- Keeps fingers out of a fan when the filter below it has been taken out.
- Sits on a level plate, over a hole of 102 mm radius; heights count from the plate's top.
- Turning parts begin at height 21, blades at 33. The safety distance is 10 mm for slots over 4 and up to 6 mm wide, and 20 mm for slots up to 8 mm.
- An inlet ring lies on top, with a flange of 122 mm radius and a throat of 79 mm radius; a 20 mm rounding joins them and lifts off the guard inside radius 99. Four M4 screws on radius 114, at 45° to the axes, pass through both into the plate.
- Air: at least 300 m³/h upward, with little loss; the guard should not be the narrowest place.
- Near a motor and electronics, so flame-retardant. Indoor air, already filtered.
- Free room out to radius 150.
- Yearly need: 1,000.

The turning parts, 21 mm away, would only just allow slots of 8 mm. I take 4.8 mm, which needs 10 mm and leaves room for bars that give under a finger. Thirteen ring slots between 2 mm bars fill the hole out to radius 101.4, just inside the plate's edge. Eight spokes, 3 mm wide, tie the bars together and keep a finger from spreading them.

Open area decides whether this works. The slots add up to about 213 cm² after the spokes, against 196 cm² in the ring's throat. But the ring's curved mouth lies close over the two outermost slots and leaves only about 170 cm² free, so the aim of keeping the guard wider than the throat is missed. At 300 m³/h the air passes the free slots at about 4.9 m/s. The middle, 15 mm in radius, stays solid and joins the spokes.

The piece is a flat disc, 3 mm thick, moulded in ABS V0 and gated at its edge. It needs no slides, as every slot runs along the draw. With straight sides the slots' 104 openings would grip the tool, so their walls have 1° of draft. It opens them from 4.8 mm on the lower face to 4.9 mm on the upper one, still well under 6, and takes 0.1 mm off the bars and spokes there. Its rim matches the ring's flange, and the same four screws hold both through 4.5 mm holes.

The part in CadQuery (millimetres):

```python
"""Fan guard. The plate's top, height 0 in the brief, lies at z = 719 here; the front is -y."""

import math
import cadquery as cq


def polar(r, angle):
    """A place in plan; the angle runs from the front toward +x."""
    return r * math.sin(math.radians(angle)), -r * math.cos(math.radians(angle))


WALL = 3
DRAFT = 1
M4 = 4.5
DECK_T = 4
TOWER_T = DECK_T
BULKHEAD_Z = 715
BULKHEAD_TOP = BULKHEAD_Z + TOWER_T
INLET_FLANGE_R = 122
INLET_SCREWS = [polar(114, 45 + 90 * k) for k in range(4)]
GUARD_EYE, GUARD_SLOT, GUARD_BAR, GUARD_RINGS, GUARD_SPOKES = 15, 4.8, 2, 13, 8

flare = WALL * math.tan(math.radians(DRAFT))  # the slots widen upward by this much at each wall

spoke = (
    cq.Workplane("XY", origin=(0, 0, BULKHEAD_TOP))
    .center(INLET_FLANGE_R / 2, 0)
    .rect(INLET_FLANGE_R, WALL)
    .extrude(2 * WALL, taper=DRAFT)
)

slots = cq.Workplane("XZ", origin=(0, 0, BULKHEAD_TOP))
for k in range(GUARD_RINGS):
    r = GUARD_EYE + k * (GUARD_SLOT + GUARD_BAR)
    slots = slots.polyline(
        [(r, 0), (r + GUARD_SLOT, 0), (r + GUARD_SLOT + flare, WALL), (r - flare, WALL)]
    ).close()
slots = slots.revolve(360, (0, 0, 0), (0, 1, 0))
for k in range(GUARD_SPOKES):
    slots = slots.cut(spoke.rotate((0, 0, 0), (0, 0, 1), k * 360 / GUARD_SPOKES))

part = (
    cq.Workplane("XY", origin=(0, 0, BULKHEAD_TOP))
    .circle(INLET_FLANGE_R)
    .pushPoints(INLET_SCREWS)
    .circle(M4 / 2)
    .extrude(WALL)
    .cut(slots)
)

result = part
```
